- Closes one bay of a rover's flat side against snow, slush and knocks; it carries no weight.
- Bays repeat every 90 mm along the body, and the next panel stands in the same plane.
- Behind it run two level frame rails, each 20 mm high. Their outer edges are 170 mm apart and their centrelines 150 mm.
- Each rail has a slot along its centreline that takes M5 nuts at any place.
- A damaged panel must come off from outside without disturbing its neighbours.
- Down to -10 °C.
- 90 a year.

Each panel has to come off alone, so it is a flat plate with its own screws and no overlap. It measures 89.6 x 170 mm, which leaves a 0.4 mm seam in the 90 mm pitch. The seams are plain butts: they shed slush but are not watertight.

I print it in PETG, 3 mm thick, with the outer face on the bed, so the visible side comes out flat and even and needs no support. A 0.4 mm chamfer runs round that face.

Four 5.5 mm holes take M5 screws, 36 mm apart along each rail and 150 mm from row to row, right on the slots. The rails back the top and bottom 20 mm, so only 130 mm of the height spans free.

CAD program (CadQuery, mm):

```python
"""Side panel."""

import cadquery as cq

BOTTOM = 149
TOP = 319
SKIN = 3
SEAM = 0.4
PANEL, PANEL_SCREWS = 90, (-18, 18)
PROFILE = 20
LOW_Z, HIGH_Z, MID_Z, HEIGHT = BOTTOM + PROFILE / 2, TOP - PROFILE / 2, (BOTTOM + TOP) / 2, TOP - BOTTOM
ROWS = (LOW_Z - MID_Z, HIGH_Z - MID_Z)
CLEAR = {3: 3.4, 4: 4.5, 5: 5.5, 8: 8.2}  # hole for each screw size; this panel takes M5


def panel(width):
    """A side panel on its inner face: x along the body, y up."""
    return (
        cq.Workplane("XY")
        .box(width - SEAM, HEIGHT, SKIN, centered=(True, True, False))
        .faces(">Z")
        .edges()
        .chamfer(SEAM)
        .faces(">Z")
        .workplane(origin=(0, 0, SKIN))
        .pushPoints([(x, y) for x in PANEL_SCREWS for y in ROWS])
        .hole(CLEAR[5])
    )


def make_side_panel():
    return panel(PANEL)


result = make_side_panel()
```
